This is the rear end of a survey drone's fuselage, behind tilting wings. Datum: the wings' tilt axis on the centre line; x sideways, y aft, z up, in mm.

- Meet the front shell at y 0, where the body is 159 wide and runs from z -89 to +54. Close by y 400.
- Across the middle 108, the front shell's lip enters by 7, lying 1.05 inside the outer surface.
- Its side tongues reach 5 aft at x ±74.8 to 76.6. They are 4.5 high, centred on z 18.7.
- Fix to M3 threads in outward faces at x ±70, y 36, z 0, with screws 10 long and 4 of thread.
- Wing tubes of 22 leave at both sides; 30 mm felt washers rub at x ±83. Sleeves of 25 turn with the tubes and reach out to x ±80.5.
- Leave access from below to M4 screws at x ±60.5, y 0.
- Hold a 14 mm mast upright at y 354, foot at z 12. The middle of its 115 g camera is 178 above the foot.
- Let out cooling air through at least 800 mm².
- Outdoors, dry; 12 a year.

The shape is a closed, doubly curved body that blends into two wing roots, and only twelve are needed a year. I sinter it in PA12, which needs no mould. The skin is 0.8 mm, which leaves 0.25 mm over the front shell's lip. Two ring frames, 1.2 mm thick, stiffen it at y 130 and 260.

At each M3 thread a solid pad fills the space out to the skin. The screw's head sits 6 mm out from the drive's face, so a 10 mm screw uses the full 4 mm of thread. Slots in the side walls take the tongues, which carry vertical load past the two screws.

Each root has half of a round seat for the felt washer and half of an 8.6 mm hole for the screwdriver. The mast stands in a 32 mm tall socket with 0.15 mm of glue all round. Three belly slots of 60 x 6 mm between the frames give about 1,050 mm² for the air.

The model, in build123d:

```python
"""Tail shell. The wings' tilt axis lies at y = 0, z = 288 here, so heights are 288 more than in the brief."""

import math
from bisect import bisect
from functools import cache
from itertools import accumulate
from typing import NamedTuple
from build123d import *

class Foil(NamedTuple):
    """A four-digit NACA section, placed about the tilt axis."""
    chord: float
    thickness: float
    lead_y: float
    lead_z: float
    incidence: float


class Motor(NamedTuple):
    bell: float
    height: float
    stator: float
    stack: float
    shaft: float
    stud: float
    holes: tuple  # two spacings, crosswise
    propeller: float
    pitch: float
    hub: tuple  # diameter, height
    watts: float  # its rating
    draw: float  # watts at full thrust


class Surface(NamedTuple):
    """The wing or the canard: its tilt axis, channel, cross tube and motor."""
    y: float
    z: float
    foil: Foil
    root: Foil
    panel: Foil
    fairing: tuple  # (x, section) at the root and inside the fuselage
    hollow: tuple  # from, to, in shares of the chord
    windows: tuple  # lightening holes of the ribs, in shares of the chord
    motor_x: float
    radius: float
    inner_bend: float
    outer_bend: float
    seam_x: float
    tube_d: float
    tube_end: float
    lead_holes: tuple  # (x, diameter, angle aft of the top) where leads leave the tube, each through a grommet
    clamp_x: float
    controller_x: float
    pin: tuple  # (x, angle aft of the top) of the pin that clocks the channel to the tube
    ferrule_bore: float
    seal_d: float
    motor: Motor


CAMBER, CAMBER_AT, TRAILING_EDGE = 0.04, 0.4, 1.2
WING = Surface(
    y=0, z=288, foil=Foil(220, 0.2, -123, 3, 3), root=Foil(232, 0.21, -127, 3, 4.5), panel=Foil(198, 0.16, -117, 2.5, 2.5),
    fairing=((83, Foil(236, 0.215, -129, 3, 4.5)), (40, Foil(330, 0.18, -185, 0, 3))), hollow=(0.004, 0.985), windows=(0.12, 0.39, 0.74),
    motor_x=365, radius=189, inner_bend=44, outer_bend=20, seam_x=589, tube_d=22, tube_end=660, lead_holes=((512, 12, 90),), clamp_x=27, seal_d=30,
    controller_x=474, pin=(581, 180), ferrule_bore=12,
    motor=Motor(50, 35, 42, 20, 6, 22, (25, 25), 345, 150, (30, 12), 1200, 900))
SEAL_SEAT_D = 30
SEAL_SEAT_X = (78, 83)
SEAL_LIP = 1.5
SKIN = 0.8
NOSE_WALL = 1.1
BOND_GAP = 0.15
ROOT_SCREW_X = 60.5
ACCESS_D = 8.6
HULL = [(-900, 80, 168, 225, 198, 2, 2.4), (-800, 80, 166, 235, 199, 2.1, 3.8), (-740, 81, 164, 249, 201, 2.2, 4.6), (-660, 81, 162, 267, 206, 2.15, 4.6),
        (-540, 80, 162, 297, 222, 2.1, 4.2), (-400, 80, 162, 323, 248, 2.3, 4), (-250, 80, 164, 335, 274, 2.5, 4.2), (-100, 80, 183, 341, 290, 2.7, 4.2),
        (50, 79, 208, 342, 294, 2.5, 3.8), (200, 63, 240, 338, 297, 2.3, 3), (310, 43, 268, 332, 302, 2.2, 2.4), (378, 36, 280, 329, 305, 2, 2)]
NOSE_Y = HULL[0][0]
TAIL_Y = HULL[-1][0]
NOSE_ROUND = 150
TAIL_ROUND = 70
WALL = 0.8
LAP_GAP = 0.25
FRAME_T = 1.2
FRAME_DEPTH = 7
TAIL_FRAMES = (130, 260)
KEY, KEY_X, KEY_Z, KEY_BLOCK = (1.8, 5, 4.5), 74.8, 18.7, (10, 8, 8.4)  # a shear key in each side wall, above each tilt axis
LONGERON_X = 74
LONGERON_ENDS = ((-660, 200), (-43, 262))
OUTLET_Y, OUTLET_L, OUTLET_W, OUTLET_PITCH = 190, 60, 6, 16
CAMERA_Y = 354
CAMERA_FOOT_Z = 300
CAMERA_MAST_D = 14
BEARING_BORE = 25
PLATE_T = 4
OUTER_X = 66
EAR_Y = 36
CLEAR = {2: 2.4, 2.2: 2.5, 2.9: 3.2, 3: 3.4, 4: 4.5}  # clearance holes
UP = (Align.CENTER, Align.CENTER, Align.MIN)
DOWN = (Align.CENTER, Align.CENTER, Align.MAX)


def sin(angle):
    return math.sin(math.radians(angle))


def cos(angle):
    return math.cos(math.radians(angle))


def tan(angle):
    return math.tan(math.radians(angle))


def outward(x, y=0, z=0):
    """A place whose z axis points along +x, with its y axis up."""
    return Location(Plane((x, y, z), (0, 1, 0), (1, 0, 0)))


def inward(x, y=0, z=0):
    """A place whose z axis points along -x, with its y axis up."""
    return Location(Plane((x, y, z), (0, -1, 0), (-1, 0, 0)))


def curve(points, tangents=None):
    return Edge.make_spline(points, tangents, parameters=list(range(len(points))), scale=False)


def foil_point(foil, share, side, wall=0):
    """A point of the upper (side 1) or lower (-1) surface or of the mean line (0), or wall inside it."""
    half = 5 * foil.thickness * foil.chord * (0.2969 * share**0.5 - 0.126 * share - 0.3516 * share**2 + 0.2843 * share**3 - 0.1036 * share**4) + share * TRAILING_EDGE / 2
    camber = CAMBER * foil.chord * (1 - ((share - CAMBER_AT) / (CAMBER_AT if share < CAMBER_AT else 1 - CAMBER_AT)) ** 2)
    point = Vector(0, foil.lead_y + share * foil.chord, foil.lead_z + camber + side * half - share * foil.chord * tan(foil.incidence))
    if not wall:
        return point
    along = (foil_point(foil, share + 0.0001, side) - point).normalized()
    return point + Vector(0, along.Z, -along.Y) * (side * wall)


def foil_face(foil):
    points = [foil_point(foil, (k / 14) ** 2, math.copysign(1, k)) for k in range(-14, 15)]
    return Face(Wire([curve(points), Edge.make_line(points[-1], points[0])]))


def cell_face(foil, start, end, wall=SKIN):
    """The hollow of a section between two shares of its chord, less half a web at each end; one that begins in the first hundredth has a round nose."""
    in_nose = start < 0.01
    start, end = math.sqrt(start + SKIN / 2 / foil.chord), math.sqrt(end - SKIN / 2 / foil.chord)
    upper, lower = ([foil_point(foil, (start + (end - start) * k / 12) ** 2, side, wall) for k in range(13)] for side in (1, -1))
    front = Edge.make_three_point_arc(lower[0], foil_point(foil, NOSE_WALL / foil.chord, 0), upper[0]) if in_nose else Edge.make_line(lower[0], upper[0])
    return Face(Wire([curve(upper), Edge.make_line(upper[-1], lower[-1]), curve(lower[::-1]), front]))


def lofted(faces):
    return Solid.make_loft([face.outer_wire() for face in faces])


def hull_row(y, inset=0):
    """Half width, belly, back, chine and fullness at y, on curves through HULL that never overshoot, closed round at nose and tail."""
    rates = [[(v - u) / (b[0] - a[0]) for u, v in zip(a, b)] for a, b in zip(HULL, HULL[1:])]
    slopes = [rates[0], *([2 * p * q / (p + q) if p * q > 0 else 0 for p, q in zip(a, b)] for a, b in zip(rates, rates[1:])), rates[-1]]
    k = min(max(bisect([row[0] for row in HULL], y) - 1, 0), len(HULL) - 2)
    h = HULL[k + 1][0] - HULL[k][0]
    t = (y - HULL[k][0]) / h
    _, half, belly, back, chine, *full = [(1 + 2 * t) * (1 - t) ** 2 * a + t * (1 - t) ** 2 * h * p + t * t * (3 - 2 * t) * b + t * t * (t - 1) * h * q
                                          for a, b, p, q in zip(HULL[k], HULL[k + 1], slopes[k], slopes[k + 1])]
    past = max((NOSE_Y + NOSE_ROUND - y) / (NOSE_ROUND - 2.5 * inset), (y - TAIL_Y + TAIL_ROUND) / (TAIL_ROUND - 2.5 * inset), 0)
    closing = math.sqrt(1 - past * past)
    return (half - inset) * closing, chine + (belly + inset - chine) * closing, chine + (back - inset - chine) * closing, chine, *full


def hull_face(y, inset=0):
    half, belly, back, chine, *full = hull_row(y, inset)
    edges = []
    for height, power in zip((back - chine, belly - chine), full):
        fine = [Vector(half * math.copysign(abs(cos(a)) ** (2 / power), cos(a)), y, chine + height * round(sin(a), 9) ** (2 / power)) for a in range(181)]
        run = [0, *accumulate((b - a).length for a, b in zip(fine, fine[1:]))]
        spots = [(bisect(run, s := run[-1] * k / 14) - 1, s) for k in range(1, 14)]
        points = [fine[0], *(fine[i] + (fine[i + 1] - fine[i]) * ((s - run[i]) / (run[i + 1] - run[i])) for i, s in spots), fine[-1]]
        edges.append(curve(points, [Vector(0, 0, way * math.copysign(run[-1] / 14, height)) for way in (1, -1)]))
    return Face(Wire(edges))


@cache
def hull(start, end, inset=0):
    """A length of the fuselage's outside, or of the room inset within it, which runs past an open end."""
    past = 1 if inset else 0
    if start == NOSE_Y:
        ys = [end + past - (end + past - start - 2.5 * inset) * sin(87 * k / 17) for k in range(18)]
    elif end == TAIL_Y:
        ys = [start - past + (end - 2.5 * inset - start + past) * sin(88 * k / 17) for k in range(18)]
    else:
        ys = [start - past + (end - start + 2 * past) * k / 7 for k in range(8)]
    return lofted([hull_face(y, inset) for y in ys])


def across(y, thickness, width=220):
    """A slab across the fuselage, from y aft."""
    return Solid.make_box(width, thickness, 300, Plane((-width / 2, y, 100)))


def longeron_place(side):
    (y0, z0), (y1, z1) = LONGERON_ENDS
    return Location(Plane((side * LONGERON_X, y0, z0), (1, 0, 0), (0, y1 - y0, z1 - z0)))


LONGERON_L, EYE_L = round(math.dist(*LONGERON_ENDS)), 3


def eye_mouths(y):
    """On the longerons, behind the frame at y."""
    (y0, _), (y1, _) = LONGERON_ENDS
    return [longeron_place(side) * Pos(0, 0, (y - y0) / (y1 - y0) * LONGERON_L + EYE_L - 0.7) for side in (1, -1)]


def keep_frames(ys, thickness=FRAME_T):
    """Leaves ring frames standing. Only a frame that the longerons pass gets eyes; they end ahead of this shell, so its two frames have none."""
    for y in ys:
        add(across(y, thickness).cut(Solid.extrude(Pos(0, -1, 0) * hull_face(y, FRAME_DEPTH), (0, thickness + 2, 0))), mode=Mode.SUBTRACT)
        if LONGERON_ENDS[0][0] < y < LONGERON_ENDS[1][0]:
            with Locations(*eye_mouths(y)):
                Box(13, 11, EYE_L, align=DOWN, mode=Mode.SUBTRACT)


def fairings(surface, way, section=foil_face, sink=0):
    """The root fairings ahead of (way -1) or behind the tilt axis."""
    whole = [lofted([Pos(side * (x - sink), surface.y, surface.z) * section(foil) for x, foil in surface.fairing]) for side in (1, -1)]
    start = surface.y - (sink if way > 0 else 300 - sink)
    return [fairing & across(start, 300) for fairing in whole]


def fairing_rooms(way):
    return fairings(WING, way, lambda foil: cell_face(foil, 0.02, 0.97, WALL + 0.3), WALL)


def carrier_seats(surface, way):
    """Where the carrier's ears bear on the shell, looking outward."""
    return [place(side * (OUTER_X + PLATE_T), surface.y + way * EAR_Y, surface.z) for side, place in ((1, outward), (-1, inward))]


CARRIER_GRIP = 6


def key_places(surface, out):
    return [(side * (KEY_X + out), surface.y, surface.z + KEY_Z) for side in (1, -1)]


def keep_carrier_pads(surface, way):
    with Locations(*carrier_seats(surface, way)):
        Cylinder(5.5, 20, align=UP, mode=Mode.SUBTRACT)
    with Locations(*key_places(surface, KEY_BLOCK[0] / 2)):
        Box(KEY_BLOCK[0], 2 * KEY_BLOCK[1], KEY_BLOCK[2], mode=Mode.SUBTRACT)


def cut_key_slots(surface):
    with Locations(*key_places(surface, 0)):
        Box(2 * (KEY[0] + LAP_GAP), 2 * KEY[1] + 1, KEY[2] + 2 * BOND_GAP, mode=Mode.SUBTRACT)


def cut_carrier_holes(surface, way):
    with Locations(*carrier_seats(surface, way)):
        Cylinder(CLEAR[3] / 2, 20, align=UP, mode=Mode.SUBTRACT)
        with Locations((0, 0, CARRIER_GRIP)):
            Cylinder(3.2, 20, align=UP, mode=Mode.SUBTRACT)
    with Locations(*[(side * ROOT_SCREW_X, surface.y, surface.z) for side in (1, -1)]):
        Cylinder(ACCESS_D / 2, 120, align=DOWN, mode=Mode.SUBTRACT)  # the way to the root screw, and a drain


def add_seal_seats(surface, way):
    """Half of the round seat on each side, on which the root's felt washer turns."""
    start, face = SEAL_SEAT_X
    with Locations(outward(start, surface.y, surface.z), outward(-face, surface.y, surface.z)):
        Cylinder(SEAL_SEAT_D / 2, face - start, 180, rotation=(0, 0, -90 * way), align=None)
    with Locations(outward(0, surface.y, surface.z)):
        Cylinder(BEARING_BORE / 2 + 0.7, 2 * (face - SEAL_LIP), mode=Mode.SUBTRACT)
        Cylinder(surface.tube_d / 2 + 0.7, 2 * face + 2, mode=Mode.SUBTRACT)


with BuildPart() as part:
    add([hull(WING.y, TAIL_Y), *fairings(WING, 1)])
    with BuildPart(mode=Mode.SUBTRACT):
        add([hull(WING.y, TAIL_Y, WALL), *fairing_rooms(1)])
        keep_frames(TAIL_FRAMES)
        keep_carrier_pads(WING, 1)
        with Locations((0, CAMERA_Y, CAMERA_FOOT_Z)):
            Cylinder(CAMERA_MAST_D / 2 + 2, 100, mode=Mode.SUBTRACT)
    cut_carrier_holes(WING, 1)
    add_seal_seats(WING, 1)
    cut_key_slots(WING)
    with Locations((0, CAMERA_Y, CAMERA_FOOT_Z)):
        Cylinder(CAMERA_MAST_D / 2 + 1.6, 32, align=UP)
        Cylinder(CAMERA_MAST_D / 2 + BOND_GAP, 32, align=UP, mode=Mode.SUBTRACT)
    with BuildSketch(Plane.XY.offset(hull_row(OUTLET_Y)[1])):
        with Locations((0, OUTLET_Y)):
            with GridLocations(OUTLET_PITCH, 0, 3, 1):
                SlotOverall(OUTLET_L, OUTLET_W, rotation=90)
    extrude(amount=16, both=True, mode=Mode.SUBTRACT)  # cooling air leaves here

result = part.part
```
